On our diesel generator set a pusher fan blows room air, about 3 m³/s, through the coolers. The shroud behind the coolers needs a round mouth for that fan to run in, or the air will slip back past the blade tips.

Take the fan's axis and the rear face of the shroud's back wall as datum. The wall is 1.9 mm steel sheet with a 684 mm hole on the axis. The fan is 660 mm across and turns at 1,800 rpm. Its blades sweep from about 27 mm ahead of that face to 37 mm behind it. The belt pulleys begin 111 mm behind the face. Fan and shroud hang on the same engine, so they move together and only build errors eat into the tip gap.

The set stands in damp plant rooms. We need 300 a year.

The blades stand out 37 mm behind the shroud's wall, so a hole alone would leave more than half of each tip open. The ring carries the hole's edge backward over them.

It is a plain hoop of 1.9 mm DC01: a strip cut by laser, rolled and butt-welded. At 300 a year a drawn or spun mouth would need tooling that a strip doesn't. The gauge is the wall's own, so both edges take the same welding heat when the ring is welded on. Bare DC01 would rust in a damp plant room, so ring and shroud are painted together after welding.

The bore is 684 mm, flush with the hole, so no step disturbs the air. Round a 660 mm fan that leaves (684 - 660) / 2 = 12 mm, which covers an out-of-round hoop and errors in setting the shroud.

The ring is 47 mm long. It ends 10 mm behind the blades and 64 mm short of the pulleys.

The part in build123d (millimetres):

```python
"""Fan ring. Origin on the fan's axis, 318 mm ahead of the rear face of the shroud's back wall; x runs backward, toward the pulleys."""

import math
from build123d import *

SHROUD_T = 1.9
SHROUD_END = 318
RING_END = 365
RING_D = 684
ADD = Mode.ADD
WAYS = {"x": (1, 0, 0), "y": (0, 1, 0), "z": (0, 0, 1), "-x": (-1, 0, 0), "-y": (0, -1, 0), "-z": (0, 0, -1)}


def spot(axis, level, u, v):
    return Vector({"x": (level, u, v), "y": (u, level, v), "z": (u, v, level)}[axis[-1]])


def rect(u0, u1, v0, v1, radius=0):
    return [(u0, v0, radius), (u1, v0, radius), (u1, v1, radius), (u0, v1, radius)]


def track(points, radii, closed=False):
    """Straight runs through points, joined by arcs."""
    stations = []
    for k, (point, radius) in enumerate(zip(points, radii)):
        if radius:
            back, ahead = (points[k - 1] - point).normalized(), (points[(k + 1) % len(points)] - point).normalized()
            half = math.radians(back.get_angle(ahead)) / 2
            reach, rise = radius / math.tan(half), radius / math.sin(half) - radius
            stations.append([point + back * reach, point + (back + ahead).normalized() * rise, point + ahead * reach])
        else:
            stations.append([point])
    edges = []
    for k, station in enumerate(stations):
        if len(station) == 3:
            edges.append(Edge.make_three_point_arc(*station))
        start = stations[(k + 1) % len(stations)][0]
        if (closed or k < len(stations) - 1) and (start - station[-1]).length > 1e-6:
            edges.append(Edge.make_line(station[-1], start))
    return Wire(edges)


def turned(axis, profile, centre=(0, 0), mode=ADD):
    """Revolves a profile of (place along the axis, radius)."""
    points = [spot(axis, c[0], centre[0] + c[1], centre[1]) for c in profile]
    revolve(Face(track(points, [sum(c[2:]) for c in profile], closed=True)), Axis(spot(axis, 0, *centre), WAYS[axis]), mode=mode)


def sleeve(axis, start, end, outside, bore, centre=(0, 0)):
    turned(axis, rect(start, end, bore / 2, outside / 2), centre)


with BuildPart() as ring:
    sleeve("x", SHROUD_END, RING_END, RING_D + 2 * SHROUD_T, RING_D)

result = ring.part
```
